- Datum: centre of the face that rests on the piston, at the bottom of the stroke; z up.
- Job: the piston lifts it 3.65 mm, and it drives three jaws outward, 120° apart, then pulls them back. Air gives 295 N up and 265 N down.
- Piston: Ø8 register, 1.85 deep, with an M4 bolt reaching z = 5.2.
- Guide: hard-coated Ø8 hole, bearing from z = 5.7 to 7.8 and 10.3 to 12.4, with a rubber lip seal between.
- Each jaw's T-groove: 7.5 wide, 2.6 thick, 3.2 mouth toward the axis. Its outer face leans 40° inward at the top, through radius 13.3 at z = 16.
- Room: a Ø13 chamber with 6 wide radial slots to radius 16, floor at 12.7, ceiling at 24.
- Assembly: it enters from above; pressed down, it must find the grooves of jaws already waiting in their slots.
- 2,000 needed yearly, running in grease.

Rod and hooks share one load path, so they are one piece, with no joint between them. It is turned from 16MnCr5 bar, the three arms are milled, and everything but the thread is case-hardened. Grinding and a thin nickel plate finish it.

The rod is ground to 7.93 mm, and the plating and the guide's coat take up most of the play. A 1 mm relief of Ø7.4 under the arms lets the wheel run out. A 20° lead at the rod's end opens the lip seal.

Each head is 5.6 mm wide and 2.54 mm thick. Its 2.6 mm web has 0.3 mm a side in the groove's mouth, more than the 0.2 mm the head has in its slot, so the slot aligns it before the web can stub. The outer ends taper at 15° to lead into the grooves. The arms end at z = 20, which leaves 0.35 mm below the ceiling at full lift.

The model, in CadQuery:

```python
"""Cam. Origin: the rod's end; one hook points along +x."""

from math import cos, radians, sin, tan
import cadquery as cq

EDGE = 0.3
SMALL_EDGE = 0.2
JAW_ANGLES = (60, 180, 300)
LEAD_ANGLE = 20  # lead-ins of the sliding seals and of the jaws
ROD_HOLE_D = 8  # H7
SLOT_FLOOR = 28
JAW_R = 7  # inner end, closed
WEDGE = 40  # from the centreline
GROOVE_FOOT = 6.3  # from the jaw's inner end to the pushing face, at the sole
GROOVE_T = 2.6  # wide enough for a grinding wheel
HOOK_PLAY = 0.06  # as ground; the cam's nickel leaves 0.04
HOOK_W = 5.6
HOOK_T = GROOVE_T - HOOK_PLAY
HOOK_WEB_W = 2.6  # has more play in the groove's mouth than the hook in the slot's neck, so it never stubs
HOOK_UNDERCUT = 3  # room for the jaw's lips
HOOK_NOSE = 15  # taper that leads the hook into its groove, from the centreline
ROD_PLAY = 0.07  # as ground; the rod's nickel and the guide's hard coat leave 0.025
ROD_D = ROD_HOLE_D - ROD_PLAY
ROD_END_Z = 12
ROD_L = 13
ROD_RELIEF_D = 7.4  # run-out for the grinding wheel
ROD_RELIEF_W = 1
CAM_D = 25.8
CAM_H = 7
CAM_TOP_D = CAM_D - 2 * CAM_H * tan(radians(HOOK_NOSE))
CAM_FILLET = 6
HOOK_ANGLES = [a - JAW_ANGLES[0] for a in JAW_ANGLES]
BOLT_THREAD = 4
BOLT_THREAD_DEPTH = 6.5
HOOK_FOOT = (JAW_R + GROOVE_FOOT, SLOT_FLOOR - ROD_END_Z)  # the groove's pushing face, seen from the cam
PITCH = {2: 0.4, 3: 0.5, 4: 0.7, 5: 0.8}  # ISO metric coarse
DRILL_POINT = 140


def lead_length(step, angle=LEAD_ANGLE):
    return step / tan(radians(angle))


def point_length(d):
    return d / 2 / tan(radians(DRILL_POINT / 2))


def tap_drill(thread):
    return thread - PITCH[thread]


def drilled_depth(thread, depth):
    """Full diameter of the tap drill: 1.5 pitches and a little under the thread."""
    return depth + 1.5 * PITCH[thread] + 0.1


def wedge_plane(x, z):
    """On a hook's pushing face: z is its outward normal, x runs down the slope."""
    return cq.Plane(
        origin=(x, 0, z),
        xDir=(sin(radians(WEDGE)), 0, -cos(radians(WEDGE))),
        normal=(cos(radians(WEDGE)), 0, sin(radians(WEDGE))),
    )


def tapped_hole(thread, depth):
    """A blind tapped hole below z = 0."""
    drill = tap_drill(thread)
    drill_depth = drilled_depth(thread, depth)
    return (
        cq.Workplane("XZ")
        .polyline([
            (0, 0), (thread / 2 + SMALL_EDGE, 0), (thread / 2, -SMALL_EDGE), (thread / 2, -depth),
            (drill / 2, -depth), (drill / 2, -drill_depth), (0, -drill_depth - point_length(drill))])
        .close()
        .revolve(360, (0, 0), (0, 1))
    )


# Three arms with tapered noses
arm = cq.Workplane("XY", origin=(0, 0, ROD_L)).box(CAM_D, HOOK_W, CAM_H, centered=(False, True, False))
cam = arm
for angle in HOOK_ANGLES[1:]:
    cam = cam.union(arm.rotate((0, 0, 0), (0, 0, 1), angle))
cam = (
    cam.edges("|Z")
    .edges(cq.selectors.BoxSelector((-HOOK_W, -HOOK_W, ROD_L), (HOOK_W, HOOK_W, ROD_L + CAM_H)))
    .fillet(CAM_FILLET)
)
nose = cq.Solid.makeCone(CAM_D / 2, CAM_TOP_D / 2, CAM_H, pnt=cq.Vector(0, 0, ROD_L))
cam = cam.intersect(cq.Workplane(obj=nose))

# Each arm's pushing face, and the undercuts whose ledges pull
pushing_face = cq.Workplane(wedge_plane(*HOOK_FOOT)).workplane(offset=-HOOK_PLAY / 2)
outside = pushing_face.box(CAM_D, 2 * HOOK_W, CAM_H, centered=(True, True, False))
undercuts = (
    pushing_face.workplane(offset=-HOOK_T)
    .pushPoints([(0, side * (HOOK_WEB_W + HOOK_UNDERCUT) / 2) for side in (-1, 1)])
    .rect(CAM_D, HOOK_UNDERCUT)
    .extrude(-HOOK_UNDERCUT)
)
for angle in HOOK_ANGLES:
    cam = cam.cut(outside.rotate((0, 0, 0), (0, 0, 1), angle))
    cam = cam.cut(undercuts.rotate((0, 0, 0), (0, 0, 1), angle))

# Rod with its lead-in and relief
rod = (
    cq.Workplane("XZ")
    .polyline([
        (0, 0), (ROD_D / 2 - EDGE, 0), (ROD_D / 2, lead_length(EDGE)), (ROD_D / 2, ROD_L - ROD_RELIEF_W),
        (ROD_RELIEF_D / 2, ROD_L - ROD_RELIEF_W), (ROD_RELIEF_D / 2, ROD_L), (0, ROD_L)])
    .close()
    .revolve(360, (0, 0), (0, 1))
)
bolt_hole = tapped_hole(BOLT_THREAD, BOLT_THREAD_DEPTH).rotate((0, 0, 0), (1, 0, 0), 180)

result = cam.union(rod).cut(bolt_hole)
```
